A gripper's moving jaw slides on a pair of parallel rails, and each rail carries two linear ball bushing blocks of 25 mm bore, 170 mm apart. I need the rail.

Zero is the outer face of the rear plate. That plate is 12 mm thick, with a reamed 25.04 mm hole. The front plate lies from 647 to 655 and has the same hole. Beyond it stands a socket, also 25.04 mm, whose closed end is at 708; its end wall is 6 mm thick and has a 9 mm hole in the middle. Clamping puts a tilting couple of up to 98 N m on each rail through its two blocks. The jaw makes six cycles a minute over two shifts in cardboard dust. The rail must come out forward for service. Two per gripper, 600 a year.

Recirculating balls would soon dent soft steel, so this is hardened and ground shaft bar of 25 mm diameter, as the blocks require. It is bought as bar and only cut and finished at the ends on a lathe.

The length is 708 mm, from the rear plate's outer face to the bottom of the socket. Both ends have 1 mm chamfers, so the shaft enters the reamed holes and passes the ball rows without damage.

One M8 thread, 20 mm deep, in the front end is the only fixing. A screw through the socket's end wall pulls the shaft against its bottom. The rear end just sits in its hole, so with the socket off the shaft draws out forward.

Strength is ample: even if one section took the whole 98 N m, the stress would be 98,000 / 1,534 = 64 MPa.

The part in CadQuery (millimetres):

```python
"""Guide shaft."""

import math
import cadquery as cq

LEAD = 1  # lead-in chamfer
CENTRE = [(0, 0)]
M = {8: {"pitch": 1.25, "core": 6.8}}
FRAME_BACK = -453
GUIDE_D = 25
GUIDE_END = 255
GUIDE_THREAD = 20


def core_depth(size, depth):
    return depth + math.ceil(3 * M[size]["pitch"])


def tap(body, points, size, depth):
    """Blind tapped holes."""
    return body.pushPoints(points).cboreHole(M[size]["core"], size, depth, core_depth(size, depth))


shaft = (
    cq.Workplane("XY")
    .circle(GUIDE_D / 2)
    .extrude(GUIDE_END - FRAME_BACK)
    .edges("%CIRCLE")
    .chamfer(LEAD)
)
result = tap(shaft.faces(">Z").workplane(origin=(0, 0, 0)), CENTRE, 8, GUIDE_THREAD)
```
